- Hard face on the side of a drone's foam tail cone, against which a removable tailplane half is pushed and locked.
- It is glued into a foam recess 119.4 x 16.4 mm and 2 mm deep, from 38.2 mm ahead of the datum to 81.2 mm behind it.
- Datum: axis of the tailplane's 5.9 mm joiner, which passes through.
- An incidence peg, 4 mm, enters 73 mm behind. It holds a pitching moment of 0.6 N m.
- A servo connector, 12 x 6 mm, sits 21 mm behind.
- A sprung hook passes through: blade 1.8 mm thick and 9 mm high, its front face 26 mm ahead. Its barb stands 0.8 mm further forward and begins 2.3 mm behind the outer face.
- Handling pull about 20 N.
- Each aircraft needs one on each side: 2,000 a year.

Every feature is a hole through a flat plate, so it is cut from 2 mm ABS sheet on a steel-rule die. It fills the recess at 119 x 16 mm. The outline and holes are symmetrical about the chord plane, so one piece serves both sides.

The peg hole is 4.2 mm and sets the incidence. At 73 mm from the joiner, 0.6 N m becomes 8 N, or about 1 MPa on the edge of the hole. The joiner's hole is 6.2 mm, so the tube slides freely.

The hook's window is 3.8 mm long and 9.8 mm high. Blade and barb together measure 2.6 mm, which leaves 1.2 mm to spring through. The window's front edge lies on the blade's face, so almost the whole 0.8 mm of the barb catches. A 20 N pull then bears on 9 x 0.78 mm, about 3 MPa.

The part in build123d (millimetres):

```python
"""Tailplane seat. x points forward and y up; the joiner's axis lies at x = -872, y = 0."""

from build123d import *

CUT = Mode.SUBTRACT
WEB = 2
TUBE_WALL = 1
TAILPLANE_Z = 88
TAIL_SPAR_Y = -872
TAIL_SPAR_D = 8
TAIL_PEG_Y = -945
TAIL_PEG_D = 4
SEAT_YS = (-953, -834)
SEAT_H = 16
HOOK_Y = -846
HOOK_W = 9
HOOK_T = 1.8
TAIL_PLUG = (12, 6, 27)
ELEVATOR_AT = (104, -972, TAILPLANE_Z)
SERVO_Y = 62
SERVO_LEAD = (4, 17, 0)


def outline(*corners):
    """A sketch through corners (u, v) or (u, v, radius)."""
    area = sum(a[0] * b[1] - a[1] * b[0] for a, b in zip(corners, corners[1:] + corners[:1]))
    with BuildSketch() as sketch:
        Polygon(*[tuple(c[:2]) for c in (corners if area > 0 else corners[::-1])], align=None)
        for u, v, radius in (c for c in corners if len(c) == 3):
            fillet(sketch.vertices().sort_by_distance((u, v, 0))[0], radius)
    return sketch.sketch


def oblong(u0, u1, v0, v1, radius=0):
    return outline(*[c + (radius,) * bool(radius) for c in ((u0, v0), (u1, v0), (u1, v1), (u0, v1))])


def centred(width, length, radius=0):
    return oblong(-width / 2, width / 2, -length / 2, length / 2, radius)


TAIL_PLUG_Y = ELEVATOR_AT[1] + SERVO_Y + SERVO_LEAD[1]

with BuildPart() as seat:
    with BuildSketch():
        add(oblong(*SEAT_YS, -SEAT_H / 2, SEAT_H / 2, 3))
        add(oblong(HOOK_Y - HOOK_T - 2, HOOK_Y + 0.02, -HOOK_W / 2 - 0.4, HOOK_W / 2 + 0.4), mode=CUT)
        add(Pos(TAIL_PLUG_Y, 0) * centred(TAIL_PLUG[0] + 0.2, TAIL_PLUG[1] + 0.2, 1), mode=CUT)
        for y, d in ((TAIL_SPAR_Y, TAIL_SPAR_D - 2 * TUBE_WALL + 0.2), (TAIL_PEG_Y, TAIL_PEG_D + 0.2)):
            with Locations((y, 0)):
                Circle(d / 2, mode=CUT)
    extrude(amount=WEB)

result = seat.part
```
